This part ties together the two rear legs of a laboratory cabinet's stand, close to the floor, and carries the rear castors. Measure from its middle and its underside, which lies 110 mm above the floor.

The legs are 40 mm square tubes whose facing sides lie at ±690 mm. A 40 mm square post stands on the part at the middle, with its foot 40 mm up. At ±540 mm a swivel castor hangs from a plate of 100 x 40 mm, flat against the underside. On each plate stands an M12 nut, 19 mm across flats and 10 mm high; the castor's stem ends 21 mm above the plate. The wheel runs 25 mm off the stem's axis, in any direction.

The cabinet weighs 193 kg. On an uneven floor two diagonal castors may carry it all: 193 x 9.81 / 2 = 950 N each. It is used indoors on mopped floors. We need 300 a year.

The rail has to span 1380 mm between the legs and take a castor's push 150 mm from each end. Square S235 tube of 40 x 40 x 2 mm, sawn to length, matches the legs and the post, so every joint is a plain square weld. It is powder coated against wet floors.

The castor nuts must sink into the rail for their plates to lie flat. A 24 mm hole in the lower wall at each castor clears the nut's 22 mm corners by 1 mm. The upper wall stays whole.

That hole is the weakest section, with about 2100 mm3 left. With the wheel turned inward the lever is 150 + 25 = 175 mm, so 950 x 175 / 2100 = 79 MPa, well below the 235 MPa yield, even without counting the plate. With the wheel turned fore or aft the rail is twisted by 950 x 0.025 = 24 N m, which the tube resists at about 4 MPa away from the holes.

CAD program (CadQuery, mm):

```python
"""Low rear rail. The origin is at the tube's centre, 20 mm above its underside."""

import cadquery as cq

WIDTH = 1460
SIDES = (-1, 1)
TUBE, TUBE_WALL, TUBE_R = 40, 2, 3
CASTOR_X = 540
CASTOR_NUT_HOLE = 24


def box_tube(w, h, length):
    bore = (
        cq.Workplane("XY")
        .box(length, w - 2 * TUBE_WALL, h - 2 * TUBE_WALL)
        .edges("|X")
        .fillet(TUBE_R - TUBE_WALL)
    )
    return cq.Workplane("XY").box(length, w, h).edges("|X").fillet(TUBE_R).cut(bore)


def make_top_rear_rail():
    return box_tube(TUBE, TUBE, WIDTH - 2 * TUBE)


castor_holes = (
    cq.Workplane("XY", origin=(0, 0, -TUBE / 2))
    .pushPoints([(s * CASTOR_X, 0) for s in SIDES])
    .circle(CASTOR_NUT_HOLE / 2)
    .extrude(2 * TUBE_WALL, both=True)
)

result = make_top_rear_rail().cut(castor_holes)
```
